The motor of a small servo drives this wheel through an 11-tooth pinion of module 0.4 and shift +0.45, at 17.2 mm centres. The wheel passes 2.3 N m at stall to a hollow steel pinion on its own axis, which offers a 9.14 mm spigot, 3.5 mm long, below a toothed shoulder. A shim lies under the wheel's lower face, and another gear turns 4 mm above that face. A fixed post comes within 15.6 mm of the axis. The wheel turns at up to 961 rpm, in grease, and 1,000 are made a year.

At 17.2 mm centres and module 0.4 there are 86 teeth to share, so this wheel has 75. A shift of -0.45 balances the pinion's and brings the outside diameter to 30.4 mm, which passes the post with nearly 0.4 mm to spare.

The load is light: 2.3 N m at a 15 mm pitch radius is about 153 N. A flat disc of 3.5 mm matches the spigot's length and leaves 0.5 mm to the gear above, so there is no hub or web to turn.

The bore is 9.1 mm, 0.04 mm tight on the spigot. By estimate it holds 8 N m, and 4 N m at the loosest fit, so the press alone carries the torque. Lead-ins of 0.3 mm at both ends let it start straight. The wheel is 16MnCr5, hobbed, carburised and then ground in the bore.

CAD program (build123d, mm):

```python
"""First wheel."""

import math
from collections import namedtuple
from build123d import *

Gear = namedtuple("Gear", "module teeth shift backlash")
PRESSURE_ANGLE = 20
WHEEL_1 = Gear(0.4, 75, -0.45, 0.07)
FACE_1 = 3.5
LEAD_IN, FINE_LEAD_IN = 0.3, 0.2


def tip_d(gear):
    return gear.module * (gear.teeth + 2 + 2 * gear.shift)


def root_d(gear):
    return gear.module * (gear.teeth - 2.5 + 2 * gear.shift)


Hub = namedtuple("Hub", "bore press")
HUB_1 = Hub(9.1, 0.04)
ROOT_R = 0.5  # at the foot of a hardened hub or journal


def flank(gear, radii, play=0):
    """(radius, angle from the tooth's middle) along an involute flank; radial under the base circle."""
    pitch_r, alpha = gear.module * gear.teeth / 2, math.radians(PRESSURE_ANGLE)
    thickness = gear.module * (math.pi / 2 + 2 * gear.shift * math.tan(alpha)) - gear.backlash + play
    rolls = [math.acos(min(1, pitch_r * math.cos(alpha) / r)) for r in radii]
    return [(r, thickness / 2 / pitch_r + math.tan(alpha) - alpha - math.tan(a) + a) for r, a in zip(radii, rolls)]


def polar(r, angle):
    return r * math.cos(angle), r * math.sin(angle)


def tooth_gap(gear):
    """The gap beside a tooth on +x; the hob leaves a fillet at each root"""
    root, tip, pitch = root_d(gear) / 2, tip_d(gear) / 2, 2 * math.pi / gear.teeth
    start = max(root, gear.module * gear.teeth / 2 * math.cos(math.radians(PRESSURE_ANGLE)))
    side = flank(gear, [start + (tip + 0.05 - start) * (k / 5) ** 1.5 for k in range(6)])
    foot, head = side[0][1], side[-1][1]
    with BuildSketch() as gap:
        with BuildLine():
            Spline([polar(r, a) for r, a in side])
            Spline([polar(r, pitch - a) for r, a in side])
            Polyline(polar(tip + 0.05, head), polar(tip + gear.module, pitch / 2), polar(tip + 0.05, pitch - head))
            ThreePointArc(polar(root, foot), polar(root, pitch / 2), polar(root, pitch - foot))
            if start > root:
                Line(polar(root, foot), polar(start, foot))
                Line(polar(root, pitch - foot), polar(start, pitch - foot))
        make_face()
    return gap.sketch


def tooth_gaps(gear):
    with BuildSketch() as gaps:
        with PolarLocations(0, gear.teeth):
            add(tooth_gap(gear))
    return gaps.sketch


def turned(profile, roots=()):
    """The half section, as (diameter, z), of a round piece; roots: the corners that are rounded."""
    with BuildSketch(Plane.XZ) as section:
        with BuildLine():
            Polyline([(d / 2, z) for d, z in profile], close=True)
        make_face()
        for d, z in roots:
            fillet(section.vertices().sort_by_distance((d / 2, z, 0))[0], ROOT_R)
    return section.sketch


def bore_profile(d, length, lead=LEAD_IN):
    """A through bore with a lead-in at both ends, from the top down."""
    return [(d + 2 * lead, length), (d, length - lead), (d, lead), (d + 2 * lead, 0)]


def rim_profile(d, z0, z1, lead=LEAD_IN):
    """An outside diameter with both edges broken, from the bottom up."""
    return [(d - 2 * lead, z0), (d, z0 + lead), (d, z1 - lead), (d - 2 * lead, z1)]


def plain_gear(gear, outside, inside=None, roots=()):
    """A turned blank, bored or solid, with teeth wherever it is larger than their roots."""
    length = outside[-1][1]
    with BuildPart() as blank:
        revolve(turned(outside + (inside or [(0, length), (0, 0)]), roots), Axis.Z)
        extrude(tooth_gaps(gear), amount=length, dir=(0, 0, 1), mode=Mode.SUBTRACT)
    return blank.part


def first_wheel_profiles():
    return rim_profile(tip_d(WHEEL_1), 0, FACE_1, FINE_LEAD_IN), bore_profile(HUB_1.bore, FACE_1)


result = plain_gear(WHEEL_1, *first_wheel_profiles())
```
